This is one side of the rear third of a folding catapult track, 1,330 mm between its end faces. Measured inboard from the beam's outer face, the carriage wheels' 41 mm treads run from 19 to 31 mm and their 47 mm flanges from 31 to 35 mm; the track must also stop the carriage from lifting.

Joint plates bolt to the outer face with M5 screws at both ends: 15 and 54 mm from the end, 13 mm above and below mid-height, plus one at 54 mm on mid-height. A 5 mm locating pin sits 8 mm from the front end, and M6 fittings 200 and 710 mm from the rear end, all at mid-height. Cross ties are welded underneath. The front joint bends the beam by up to 280 N m, and the next section's track may stand 0.3 mm out of line. It works outdoors; 100 are needed a year.

The wheels need a track face above and below them and an open side towards the carriage, which is a channel. A 50 × 30 × 4 mm section in 6061-T6 leaves 42 mm inside, 1 mm more than the wheel. Its lips end 30 mm in, 1 mm short of the wheel's flange.

Standard channel is sawn to length and drilled, so no tooling is needed. Through the three bolt holes the section modulus is about 5,800 mm³, so 280 N m gives 48 MPa. The alloy keeps about 110 MPa beside the tie welds.

A wheel would hit a 0.3 mm step at each joint. Both track faces are therefore milled to slope back by 0.8 mm over the last 6 mm at each end, and the lips' edges are bevelled by the same amount for the wheel flanges. The web has 5.5 mm holes for the joint screws, 6.6 mm for the M6 fittings and one 5 mm pin hole at the front end only.

The part in FreeCAD (millimetres):

```python
"""Rear beam: x runs inboard from the outer face, y aft from mid-length, z up from mid-height; HANDLE_POSTS count from the rear end."""

import FreeCAD as App
import Part
from FreeCAD import Vector

SIDES = (1, -1)  # rear and front end, or upper and lower track face
SECTION = 1330
BEAM_H, BEAM_W, BEAM_T = 50, 30, 4
BOLT_U, BOLT_V = (15, 54), 13  # the five bolts at each end of a beam
END_HOLES = [(u, v) for u in BOLT_U for v in (-BOLT_V, BOLT_V)] + [(BOLT_U[1], 0)]
LEAF_PIN_U, LEAF_PIN_D, TRACK_LEAD = 8, 5, (6, 0.8)  # the locating pin's distance from the end and its hole; length and depth of the track's slope at each end
HANDLE_POSTS = (-710, -200)


def outline(corners):
    """A polygon through the given corners."""
    points = [Vector(*c) for c in corners]
    return Part.Face(Part.makePolygon(points + points[:1]))


def beam_holes(rear):
    """Diameter, y and z of the holes in a beam's web."""
    ends = [(5.5, e * (SECTION / 2 - u), v) for e in SIDES for u, v in END_HOLES]
    pins = [(LEAF_PIN_D, e * (SECTION / 2 - LEAF_PIN_U), 0) for e in SIDES[rear:]]
    return ends + pins + [(6.6, y + SECTION / 2, 0) for y in (HANDLE_POSTS if rear else [-SECTION / 2])]


rear = True

# the carriage runs inside the channel
beam = Part.makeBox(BEAM_W, SECTION, BEAM_H, Vector(0, -SECTION / 2, -BEAM_H / 2))
beam = beam.cut(Part.makeBox(BEAM_W, SECTION, BEAM_H - 2 * BEAM_T, Vector(BEAM_T, -SECTION / 2, BEAM_T - BEAM_H / 2)))
for d, y, z in beam_holes(rear):
    beam = beam.cut(Part.makeCylinder(d / 2, BEAM_T, Vector(0, y, z), Vector(1, 0, 0)))
run, drop = TRACK_LEAD
for end, start in ((e * SECTION / 2, e * (SECTION / 2 - run)) for e in SIDES):
    for s in SIDES:
        track = s * (BEAM_H / 2 - BEAM_T)
        slope = outline([(BEAM_T, start, track), (BEAM_T, end, track), (BEAM_T, end, track + s * drop)])
        beam = beam.cut(slope.extrude(Vector(BEAM_W, 0, 0)))
    slope = outline([(BEAM_W, start, -BEAM_H), (BEAM_W, end, -BEAM_H), (BEAM_W - drop, end, -BEAM_H)])
    beam = beam.cut(slope.extrude(Vector(0, 0, 2 * BEAM_H)))

result = beam.removeSplitter()
Part.show(result)
```
